This arm takes a powered knee's torque down to a shin cuff. The origin is the knee axis on the drive's output face; the arm points to -y, and x is forward.

- Output: 19.96 mm pilot, 2 mm high; six M4 threads on a 30 mm circle.
- Cuff: four M4 screws at x = ±6.5, y = -112 and -160, with a second setting 10 mm lower.
- Stops: two fixed padded pins, 10 mm across, stand 4 mm past the face on a 36 mm radius. With the leg straight they lie at -60° and 120°. As the knee bends they move anticlockwise round the arm. They must stop it at 2° and 122°, and nothing may get caught there.
- With the knee at 90°, a key must reach two housing screws, 40 mm either side of the axis.
- Loads: 20 Nm, and 119 N at the leg's centre, 68 mm inboard of the face. This force stays square to the thigh as the knee bends.
- The housing is 1 mm behind the face.
- Sweat; 200 a year.

The stops shape the upper end. An 88 mm disc holds two closed tracks, 11 mm wide and 4.5 mm deep, so fingers and cloth stay out. Both pins bear at either end, with 20 / 0.036 / 2 = 278 N each. Under the tracks 1.5 mm remain.

The arm is 25 x 6 mm, milled from 7075 and left solid, because the inboard force twists it. The weakest place is the first pair of cuff holes with the knee well bent. At 90°, 119 N × 65 mm bends the flat way, 76 MPa on the 17 mm of width that the two holes leave, and 20 Nm adds 44. That makes 120 MPa before the holes' own stress raising, against a yield near 500. Fatigue still needs a test.

Countersunk holes keep the six flange screws flush toward the leg. Two 4.5 mm holes let the key through. Radii of 12 mm join arm and disc. Edges are chamfered and tumbled, then anodised against sweat.

CAD program (build123d, mm):

```python
"""Calf link. The drive's output face lies at z = -3.5, and the leg is toward -z."""

import math
from build123d import *

def polar(r, angle, centre=(0, 0)):
    return centre[0] + r * math.cos(math.radians(angle)), centre[1] + r * math.sin(math.radians(angle))


def spread(r, count, first=0):
    return [polar(r, first + k * 360 / count) for k in range(count)]


def paired(*spots, about=0):
    """Each (half distance, y) as two points, left and right of x = about."""
    return [(about + side * x, y) for x, y in spots for side in (-1, 1)]


def rounded(corners):
    """A face through corners (x, y, radius), counter-clockwise."""
    edges, ends = [], []
    for k, (x, y, r) in enumerate(corners):
        p = Vector(x, y)
        a, b = ((Vector(*corners[j % len(corners)][:2]) - p).normalized() for j in (k - 1, k + 1))
        half = math.acos(a.dot(b)) / 2
        ends.append((p + a * (r / math.tan(half)), p + (a + b).normalized() * (r / math.sin(half) - r), p + b * (r / math.tan(half))))
    for k, (start, middle, end) in enumerate(ends):
        edges.append(Edge.make_line(ends[k - 1][2], start))
        if corners[k][2]:
            edges.append(Edge.make_three_point_arc(start, middle, end))
    return Face(Wire(edges))


def raise_face(face, z0, z1, mode=Mode.ADD):
    """Extrudes a face from z0 to z1 in the part being built."""
    extrude(face.moved(Pos(0, 0, z0)), z1 - z0, dir=(0, 0, 1), mode=mode)


def turn(profile, at=(0, 0), mode=Mode.ADD):
    """Revolves a half section (diameter, z) about an upright axis."""
    section = Face(Wire.make_polygon([(at[0] + d / 2, at[1], z) for d, z in profile]))
    revolve(section, Axis((*at, 0), (0, 0, 1)), mode=mode)


def bosses(spots, d, z0, z1, mode=Mode.ADD):
    with Locations(*((x, y, (z0 + z1) / 2) for x, y in spots)):
        Cylinder(d / 2, abs(z1 - z0), mode=mode)


def holes(spots, d, z0, z1):
    bosses(spots, d, z0, z1, Mode.SUBTRACT)


def seat(spots, d, mouth, floor):
    """Bores with a lead-in."""
    lead = math.copysign(LEAD, floor - mouth)
    for spot in spots:
        turn([(0, mouth), (d + 2 * LEAD, mouth), (d, mouth + lead), (d, floor), (0, floor)], spot, Mode.SUBTRACT)


def countersunk(spots, m, face, far, d=None):
    d = d or CLEAR[m]
    cone = math.copysign((SINK[m] - d) / 2, far - face)
    for spot in spots:
        turn([(0, face), (SINK[m], face), (d, face + cone), (d, far), (0, far)], spot, Mode.SUBTRACT)


CLEAR = {2: 2.4, 2.5: 2.9, 3: 3.4, 4: 4.5}
SINK = {3: 6.72, 4: 8.96}  # ISO 10642 heads
LEAD = 0.3  # lead-in chamfer
KNEE_RANGE = 120
KNEE_SHORT = 2  # the stop pads touch this much before the knee is straight; peak torque squeezes them by less
MID = 10  # the housing's centre line lies ahead of the knee axis
COVER_SCREWS = [*paired((40, 0)), *paired((29.6, 76), (25, 155), about=MID)]
LINK_OUT, LINK_T = -3.5, 6
FLANGE_PILOT_D = 20
FLANGE_PILOT_L = 2
FLANGE_SCREWS = spread(15, 6)
LINK_PILOT_FLOOR = LINK_OUT - FLANGE_PILOT_L - 0.3
STOP_PAD_D = 10
STOP_R = 36
STOP_ANGLES, STOP_TRACK_DEEP, STOP_PLAY = (-60, 120), 4.5, 0.5  # both pins run in closed tracks of the link's disc, and share the load at either end
LINK_HUB_D, LINK_WIDTH, LINK_END, LINK_BLEND = 88, 25, -176, 12
LINK_KEY_HOLES = [(0, x) for x, _ in COVER_SCREWS[:2]]  # with the knee at a right angle they lie over the cover's screws
CUFF_SETTINGS = (0, 10)  # each cuff can be screwed on a step further from the knee
CALF_SCREWS = paired(*((6.5, z) for z in (-112, -160)))  # a pair above the calf strap and a pair below it
LINK_HOLES = [(x, z - step) for x, z in CALF_SCREWS for step in CUFF_SETTINGS]


def link_outline():
    half = LINK_WIDTH / 2
    with BuildSketch() as plan:
        Circle(LINK_HUB_D / 2)
        add(rounded([(-half, LINK_END, 8), (half, LINK_END, 8), (half, 0, 0), (-half, 0, 0)]))
        fillet([v for v in plan.vertices() if -LINK_HUB_D / 2 < v.Y < -half], LINK_BLEND)
    return plan.sketch


def stop_tracks():
    short = math.degrees(STOP_PLAY / STOP_R)
    with BuildSketch() as tracks:
        for angle in STOP_ANGLES:
            SlotArc(Edge.make_circle(STOP_R, Plane.XY, angle + KNEE_SHORT + short, angle + KNEE_SHORT + KNEE_RANGE - short), STOP_PAD_D + 2 * STOP_PLAY)
    return tracks.sketch


low, tracks = LINK_OUT - LINK_T, stop_tracks()
with BuildPart() as link:
    raise_face(link_outline(), low, LINK_OUT)
    levels = link.edges().group_by(Axis.Z)
    chamfer(levels[0] + levels[-1], LEAD)
    seat([(0, 0)], FLANGE_PILOT_D, LINK_OUT, LINK_PILOT_FLOOR)
    raise_face(tracks, LINK_OUT - STOP_TRACK_DEEP, LINK_OUT, Mode.SUBTRACT)
    countersunk(FLANGE_SCREWS, 4, low, LINK_OUT)
    holes(LINK_KEY_HOLES, CLEAR[4], low, LINK_OUT)
    holes(LINK_HOLES, 4, low, LINK_OUT)

result = link.part
```
